A rover's body is thin sheet over a frame, and each side carries a suspension axle. This piece spreads the axle's load into the frame. With the axle's centre as datum, the frame's horizontal rails run 95.8 mm above and 90.6 mm below, behind 1.2 mm of sheet, and take M5 screws anywhere along their length but where the head of a cross member's end screw fills the slot. Near the axle that is one place: straight below it, in the lower rail.

Outside sits a 90 mm round block, fixed by six M5 bolts on a 70 mm circle, the first level with the axle. The axle's head, 39 mm across and 8 mm long, points inward. The suspension tilts the block with up to 130 N m about the rover's lengthwise axis and 104 N m about the vertical. The wall is 210 mm high, from 103 mm below the datum to 107 mm above. Two are made a year.

Thin sheet can't take 130 N m, so the load must bridge to both rails. They are 186 mm apart, which makes 700 N at each. At the block's edge, 51 mm from the upper rail, the plate bends with 36 N m. At 100 mm wide and 6 mm thick that is 60 MPa. A 3 mm plate would see 240 MPa and let the wheels lean. The 104 N m twists the plate above and below the block, which adds about 43 MPa of shear.

Flat 6061, laser-cut, does the job. It is 204 mm high, which reaches past both rows of rail screws and stays within the wall. Three screws hold it to the upper rail and two to the lower one; the outer ones are 35 mm either side of the axle.

The centre hole is 39.3 mm, just enough for the axle's head to pass through and bear on the block. Tumbling removes the burrs and powder coat covers the rest.

The part in build123d (millimetres):

```python
"""Side plate. About the rocker's axis, y up."""

import math
from build123d import *

ROCKER_Z = 370
CLEAR = {3: 3.4, 4: 4.5, 5: 5.5, 6: 6.6}
BLOCK_BOLTS = (70, 6, 0)
PLATE_W, PLATE_H, PLATE_T, PLATE_SCREW = 100, 204, 6, 35
AXLE_HOLE = 39.3
BODY_H = 210
BODY_Z = 372
SHEET = 1.2
BODY_TOP, FLOOR_Z = BODY_Z + BODY_H / 2, BODY_Z - BODY_H / 2 + SHEET
PROFILE = 20
RAIL_IN = SHEET + PROFILE / 2
LOWER_Z, UPPER_Z = FLOOR_Z + RAIL_IN, BODY_TOP - RAIL_IN
PLATE_SCREWS = [(x, z - ROCKER_Z) for x in (-PLATE_SCREW, PLATE_SCREW) for z in (LOWER_Z, UPPER_Z)] + [(0, UPPER_Z - ROCKER_Z)]


def polar(radius, angle, about=(0, 0)):
    return about[0] + radius * math.cos(math.radians(angle)), about[1] + radius * math.sin(math.radians(angle))


def ring(bolts, z=0):
    """Places on a bolt circle, which is given as diameter, count and first angle."""
    pcd, count, start = bolts
    return [Pos(*polar(pcd / 2, start + 360 / count * k), z) for k in range(count)]


with BuildPart() as plate:
    with BuildSketch():
        with Locations((0, BODY_Z - ROCKER_Z)):
            RectangleRounded(PLATE_W, PLATE_H, 4)
        Circle(AXLE_HOLE / 2, mode=Mode.SUBTRACT)
        with Locations(*ring(BLOCK_BOLTS), *PLATE_SCREWS):
            Circle(CLEAR[5] / 2, mode=Mode.SUBTRACT)
    extrude(amount=PLATE_T)

result = plate.part
```
